To tell a heavy cart's controller where a wheel set points, an encoder rides on the swivelling plate and is turned by a fixed ring gear of module 5 with 123 teeth and a profile shift of 0.5. The encoder's shaft stands 355 mm from the ring's centre; it is 10 mm thick, has a flat, and ends 20 mm above the plate, while the ring's teeth run from 8 to 68 mm above the plate. Three screw heads on a 48 mm circle round the shaft stand 4 mm high. The pinion between ring and shaft carries only the encoder's friction, over 270 degrees of swivel in greasy dust, and 72 are made a year.

The centre distance settles the tooth count: 5 x ((123 + z) / 2 + 0.5) = 355 gives 18 teeth. The encoder then makes 5.1 turns over the swivel's range, so it must count turns. With 0.3 mm of backlash in the mesh, the reading is loose by about 0.06 degrees at the ring, which is ample for steering.

There is almost no load, so a 15 mm face is enough and the teeth stay unhardened C45. A hub 30 mm across and 12 mm high sits on the plate's side of the gear. It passes inside the three screw heads and lifts the 100 mm gear clear above them. It also holds an M5 set screw, which bears on the shaft's flat.

The blank is turned, the 10 mm bore is reamed in line with it, and the teeth are hobbed. The hub is smaller than the tooth roots, so the hob runs out freely.

The part in build123d (millimetres):

```python
"""Encoder pinion. Drawn with the gear's face on Z = 0 and the hub on top; it is fitted the other way up, hub toward the plate."""

import math
from build123d import *

LEAD_IN = 1  # twice the chamfer round the hub's end
MODULE = 5
PINION_TEETH = 18
BACKLASH = 0.3
ENCODER_SHAFT = 10
ENCODER_GEAR_W = 15
ENCODER_HUB = 30
ENCODER_HUB_H = 12
UP = (Align.CENTER, Align.CENTER, Align.MIN)


def gear(teeth, shift=0):
    """Involute spur teeth of 20 degrees, the first on +X."""
    pitch, alpha = MODULE * teeth / 2, math.radians(20)
    base, tip, root = pitch * math.cos(alpha), pitch + (1 + 0.8 * shift) * MODULE, pitch - (1.25 - shift) * MODULE
    involute = lambda r: math.tan(a := math.acos(min(base / r, 1))) - a
    half = lambda r: ((math.pi + 4 * shift * math.tan(alpha)) * MODULE - BACKLASH) / 4 / pitch + involute(pitch) - involute(r)
    polar = lambda r, a: (r * math.cos(a), r * math.sin(a))
    start, blend = max(base, root), 0.48 * MODULE * (base > root)  # a pinion's flanks run out into the hob's round
    foot = half(start) + blend / root
    radii = [start + (tip - start) * f for f in (0, 0.12, 0.3, 0.6, 1)]
    with BuildSketch(mode=Mode.PRIVATE) as s:
        edges = []
        for k in range(teeth):
            a, step = 2 * math.pi * k / teeth, 2 * math.pi / teeth
            for side in (-1, 1):
                edges.append(Edge.make_spline([Vector(*polar(r, a + side * half(r))) for r in radii]))
                if blend:
                    edges.append(Edge.make_line(polar(root + blend, a + side * half(start)), polar(start, a + side * half(start))))
                    edges.append(Edge.make_three_point_arc(polar(root + blend, a + side * half(start)), polar(root + 0.3 * blend, a + side * (half(start) + 0.3 * blend / root)), polar(root, a + side * foot)))
            edges.append(Edge.make_three_point_arc(polar(tip, a - half(tip)), polar(tip, a), polar(tip, a + half(tip))))
            edges.append(Edge.make_three_point_arc(polar(root, a + foot), polar(root, a + step / 2), polar(root, a + step - foot)))
        add(Face(Wire(edges)))
    return s.sketch


def discs(points, d):
    return Sketch([Face(Wire.make_circle(d / 2, Plane.XY.shift_origin((x, y, 0)))) for x, y in points])


SET_SCREW_Z = ENCODER_GEAR_W + ENCODER_HUB_H / 2

with BuildPart() as p:
    extrude(gear(PINION_TEETH), amount=ENCODER_GEAR_W, dir=(0, 0, 1))
    Cylinder(ENCODER_HUB / 2, ENCODER_GEAR_W + ENCODER_HUB_H, align=UP)
    Hole(ENCODER_SHAFT / 2)
    chamfer(p.faces().sort_by(Axis.Z)[-1].outer_wire().edges(), LEAD_IN / 2)
    with BuildSketch(Plane.YZ):
        add(discs([(0, SET_SCREW_Z)], 5))
    extrude(amount=ENCODER_HUB, mode=Mode.SUBTRACT)

result = p.part
```
